- Carries the scoring wheel under a tile cutter's hand lever.
- Positions are from the lever's pivot axis, with the lever at rest.
- The holder sits in a slot in the lever, 7 mm wide and open below. The slot's flat floor passes 12 mm from the axis, above and behind it, and slopes down rearwards at 31 degrees.
- Two things can locate it: the 10 mm pivot sleeve, and a 5 mm m6 dowel 26 mm behind and 11 mm below.
- Wheel: 22 mm across and 2 mm thick, on a hub 6 mm wide with a 6 mm axle. Its centre is 62 mm behind, 50.5 mm below. Users replace it with ordinary spanners.
- A metal breaker foot hangs behind the wheel, leaning 13.5 degrees rearwards, and can swing forward at it. It must never strike the carbide.
- Load: 250 N up at the wheel, which is then 47 mm behind the axis.
- Needed: 20,000 a year, for use in tile dust and water.

The wheel's position sets the score, so the holder is located by two bores only: 10.1 mm on the sleeve and 4.98 mm for the dowel, which is a press fit. It stays 0.3 mm off the slot's floor. If it also touched there, three contacts would fight over its place. Scoring puts 250 x 47 / 28 = about 420 N on the dowel, or 12 MPa over 5 x 6.8 mm.

A die casting in A380 gives the shape. The plate is 6.8 mm thick, 0.1 mm clear on each side of the slot. At the wheel it widens to a 12 mm fork, whose gap is milled to 6.05 mm for the hub. That leaves prongs of about 3 mm, and a plain M6 screw can serve as the axle.

Below the axle the fork's radius is 7.5 mm, so the wheel stands out 3.5 mm to meet the tile. To the rear the fork reaches about 1.2 mm past the wheel's edge. The breaker foot lands on this guard and not on the carbide.

The model, in CadQuery:

```python
"""Wheel holder."""

from math import cos, radians, sin
import cadquery as cq

DRAFT = 1.5
HUB_R = 10
PIVOT_D = 10.1
SEAT_ANGLE = 31
SEAT = 12
HOLDER_ENDS = (2, -64)
DOWEL, DOWEL_D, HOLDER_GAP = (-26, -11), 4.98, 0.3  # sleeve and dowel alone place the holder, clear of the slot's floor
WHEEL = (-62, -50.5)
HOLDER_T, FORK_W, FORK_GAP, FORK_R, FORK_DEPTH, FORK_ANGLE, AXLE_D = 6.8, 12, 6.05, 7.5, 12.5, 60, 6.1  # fork
GUARD = 4.8  # the fork reaches back past the wheel's edge, and stops the foot
FOOT_TILT = 13.5


def polar(r, angle, about=(0, 0)):
    return (about[0] + r * cos(radians(angle)), about[1] + r * sin(radians(angle)))


fork_floor = polar(FORK_DEPTH, FORK_ANGLE, WHEEL)


def slot(width):
    """The fork's slot, below its floor."""
    return (
        cq.Workplane("XZ", origin=(fork_floor[0], 0, fork_floor[1]))
        .transformed(rotate=(0, 0, FORK_ANGLE - 90))
        .center(0, -50)
        .box(200, 100, width)
    )


def holder_casting():
    seat = polar(SEAT - HOLDER_GAP, 90 + SEAT_ANGLE)
    nose, tail = [polar(x, SEAT_ANGLE, seat) for x in HOLDER_ENDS]
    fork = [polar(s * (FORK_R - 0.5), FORK_ANGLE - 90, fork_floor) for s in (1, -1)]
    arm = (
        cq.Workplane("XZ")
        .polyline([polar(HUB_R - 0.5, -45), *fork, tail, nose, polar(HUB_R - 0.5, 70)])
        .threePointArc((HUB_R - 0.5, 0), polar(HUB_R - 0.5, -45))
        .close()
        .extrude(HOLDER_T / 2, taper=DRAFT)
    )
    cheeks = (
        cq.Workplane("XZ")
        .polyline([WHEEL, polar(10, FORK_ANGLE, WHEEL), polar(GUARD, 180 - FOOT_TILT, WHEEL)])
        .close()
        .offset2D(FORK_R)
        .extrude(FORK_W / 2, taper=2)
    )
    half = arm.union(cheeks)
    return half.union(half.mirror("XZ"))


holder = holder_casting().cut(slot(FORK_GAP))
for at, d in (((0, 0), PIVOT_D), (WHEEL, AXLE_D), (DOWEL, DOWEL_D)):
    holder = holder.cut(cq.Workplane("XZ").moveTo(*at).circle(d / 2).extrude(FORK_W, both=True))

result = holder
```
